3000 a year of one small stiffener, welded into right-angled corners of a positioner, ten to a machine. Eight brace the feet: each foot plate, 62 mm wide, sticks out 60 mm from an upright side wall and takes up to 1.7 kN. Two stiffeners share a foot, with an anchor bolt through an 18 mm hole midway between them, 35 mm out from the wall, that needs room for a socket wrench. The other two sit under the tilting cradle, between its upright cheeks and a pad that is 48 mm long. Each cheek has a 40 mm bore, finished after welding, whose edge lies 46 mm below the pad. All are painted with their weldments.

One shape for both places keeps the welder from mixing them up, so the shorter corner decides: the legs must fit on a pad of 48 mm, and on the 46 mm of cheek above the bore. I make them 44 mm, which also covers most of the foot's 60 mm overhang.

It is laser-cut from 8 mm S235. Set flush with the edges of a 62 mm foot, two of them leave 46 mm between them for the anchor and its wrench.

A plain triangle would end in two sharp tips, which burn away in the weld. I stop the slope 5 mm short of each leg, so the bead can run round a blunt end. On the cheek only 2 mm is left below that end, and the boring cuts back any bead that reaches further. On a foot plate the outer face is flush with the plate's edge and leaves no corner for a fillet, so there the bead runs along the inner side and round the end. The wall behind runs on past the plate, so up the wall the bead takes both sides. The inner corner stays square and fills the joint, so any seam between wall and foot has to stop on either side of the stiffener.

CAD program (build123d, mm):

```python
"""Gusset."""

import math
from build123d import *

X = Vector(1, 0, 0)
Z = Vector(0, 0, 1)
PITCH = {3: 0.5, 4: 0.7, 5: 0.8, 6: 1, 8: 1.25, 10: 1.5, 11: 1, 12: 1.75, 16: 2, 20: 2.5, 24: 3, 25: 1.5, 32: 1.5}
CORE = {3: 2.5, 4: 3.3, 5: 4.2, 6: 5, 8: 6.8, 10: 8.5, 11: 10, 12: 10.2, 16: 14, 20: 17.5, 24: 21, 25: 23.5, 32: 30.5}
POINT, REAM_STOCK = 140, 0.2  # the drills' point angle; what they leave for the reamer
DOWEL_FLOAT = 1
DOWEL_LEAD = 0.5


def under(z, x=0, y=0):
    return Plane((x, y, z), X, -Z)


def drilled_depth(holes):
    return holes.depth + (3 * PITCH[holes.d] if holes.kind == "tap" else 0.5 if holes.kind == "blind ream" else 0)


SIDE_T = 8
GUSSET = (44, 44)


def section(points):
    """A half section (r, z), ready to revolve about z."""
    with BuildSketch(Plane.XZ) as sketch:
        Polygon(*points, align=None)
    return sketch.sketch


def spun(points):
    with BuildPart() as body:
        revolve(section(points), Axis.Z)
    return body.part


def slot_outline(width):
    with BuildSketch() as outline:
        SlotCenterToCenter(2 * DOWEL_FLOAT, width)
    return outline.sketch


def slot_shape(holes):
    with BuildPart() as slot:
        extrude(slot_outline(holes.d), -holes.depth)
        extrude(under(0) * slot_outline(holes.sink[0]), DOWEL_LEAD, taper=45)
    return slot.part


def hole_shape(holes):
    """What one of the holes takes away, its mouth on z = 0."""
    if holes.kind == "slot":
        return slot_shape(holes)
    r, depth, top = holes.d / 2, holes.depth, holes.above or 0.5 * (holes.kind != "recess")
    side = [(r, top)]
    if len(holes.sink) == 2:
        side = [(holes.sink[0] / 2, top), (holes.sink[0] / 2, -holes.sink[1]), (r, -holes.sink[1])]
    elif holes.sink:
        side = [(holes.sink[0] / 2, 0), (r, r - holes.sink[0] / 2)]
    side.append((r, -depth))
    if holes.kind in ("tap", "blind ream"):
        r, depth = (CORE[holes.d] if holes.kind == "tap" else holes.d - REAM_STOCK) / 2, drilled_depth(holes)
        side += [(r, -holes.depth), (r, -depth)]
    if holes.kind in ("tap", "blind", "blind ream"):
        depth += r / math.tan(math.radians(POINT / 2))
    return spun([(0, side[0][1]), *side, (0, -depth)])


def machine(cuts):
    """Takes the listed holes, recesses and seats out of the piece that is being built."""
    for holes in cuts.values():
        with Locations(*[holes.face.location * Pos(*spot) for spot in holes.spots]):
            add(hole_shape(holes), mode=Mode.SUBTRACT)


def cornered_outline(points, r=0, holes=(), d=0):
    with BuildSketch() as outline:
        Polygon(*points, align=None)
        if r:
            fillet(outline.vertices(), r)
        if holes:
            with Locations(*holes):
                Circle(d / 2, mode=Mode.SUBTRACT)
    return outline.sketch


def gusset_outline():
    return cornered_outline([(0, 0), (GUSSET[0], 0), (GUSSET[0], 5), (5, GUSSET[1]), (0, GUSSET[1])])


outline = gusset_outline()
thickness = SIDE_T
cuts = None

with BuildPart() as piece:
    extrude(outline, thickness, dir=Z)
    machine(cuts or {})

result = piece.part
```
